The cabinet of a glue machine must be closed underneath, so that dust stays out and dropped screws stay in. The opening is 1,217 mm wide and 657 mm deep between the upright inner faces of four steel base tubes, which are 40 mm high with 6 mm corner radii. Measured from the opening's centre, two 16 mm levelling stems stand 600 mm to the left and right and 300 mm to the rear, and must be free to rise through the closure when the feet are wound up. It carries no more than a laid-down hand tool, about 20 N, in a dry workshop; 200 are needed a year.

With 20 N to carry, this is a closure and not a structural plate. I use 1.5 mm DC01 sheet, laser-cut flat to 1,215 x 655 mm, so that its edges come up to the tubes' flat inner faces and can be welded there. A sheet of the full 1,217 x 657 mm would have no play, and a welded frame of this size can come out a millimetre or two small, so it might not drop in. The smaller outline gives 1 mm a side, which the weld bridges and a bead of sealant closes between the runs.

The stems decide the only shaping. Each reaches to 608 mm from the centre, while the sheet ends at 607.5 mm. A round hole would break out through the edge, so the cut is open to it. Each notch is 22 mm wide and 18.5 mm deep, which leaves 3 mm beside the stem and 3 mm at its inner end. The inner corners have a 5 mm radius. There are no bends and no screw holes.

While the feet are wound down, the stems end below the sheet, and each bare notch would leave a hole of 22 x 19.5 mm, measured to the tube, that lets dust in and small screws out. So each gets a flap of 2 mm rubber, 40 mm wide and 34 mm deep, laid up to the tube. It laps the sheet by 9 mm on both sides of the notch, and is glued down only along its inner 10 mm, so that a rising stem lifts it. The weld and the sealant stop at the flap's sides, so that it lies flat, and it is glued on after the frame is painted. While a stem is up, its flap stands open and so do the gaps beside the stem; loose screws must be picked up before the feet are wound up.

The model, in FreeCAD, shows the sheet without its rubber flaps:

```python
"""Floor."""

import FreeCAD as App
import Part
from FreeCAD import Vector

BOTH = (-1, 1)


def about(size, middle=0):
    """The span of that size about a middle."""
    return middle - size / 2, middle + size / 2


SKIN = 1.5
CAB_LEFT = -555
CAB_RIGHT = 745
CAB_D = 860
CAB_MID = (CAB_LEFT + CAB_RIGHT) / 2
KNEE_D = 120
TUBE = 40
INSET = SKIN + TUBE / 2  # from a skin's outside to the middle of the tube behind it
FOOT_X = about(1200, CAB_MID)
FOOT_Y = (40, 790)
LEFT_X = CAB_LEFT + INSET
RIGHT_X = CAB_RIGHT - INSET
KNEE_Y, REAR_Y = KNEE_D + INSET, CAB_D - INSET
BASE_TIE_L = REAR_Y - KNEE_Y - TUBE
STEM_NOTCH = 22  # each notch is covered by a rubber flap, glued on after painting
FLOOR_PLAY = 1  # on each side, so that the sheet drops into the welded frame


def block(xs, ys, zs):
    """A box between three spans."""
    return Part.makeBox(xs[1] - xs[0], ys[1] - ys[0], zs[1] - zs[0], Vector(xs[0], ys[0], zs[0]))


floor = block(about(RIGHT_X - LEFT_X - TUBE - 2 * FLOOR_PLAY), about(BASE_TIE_L - 2 * FLOOR_PLAY), (0, SKIN))
for side, x in zip(BOTH, FOOT_X):
    notch = block(about(2 * STEM_NOTCH, x - CAB_MID + side * STEM_NOTCH / 2), about(STEM_NOTCH, FOOT_Y[1] - (KNEE_Y + REAR_Y) / 2), (0, SKIN))
    upright = [e for e in notch.Edges if e.BoundBox.ZLength > SKIN / 2]
    floor = floor.cut(notch.makeFillet(5, upright))

result = floor
Part.show(result)
```
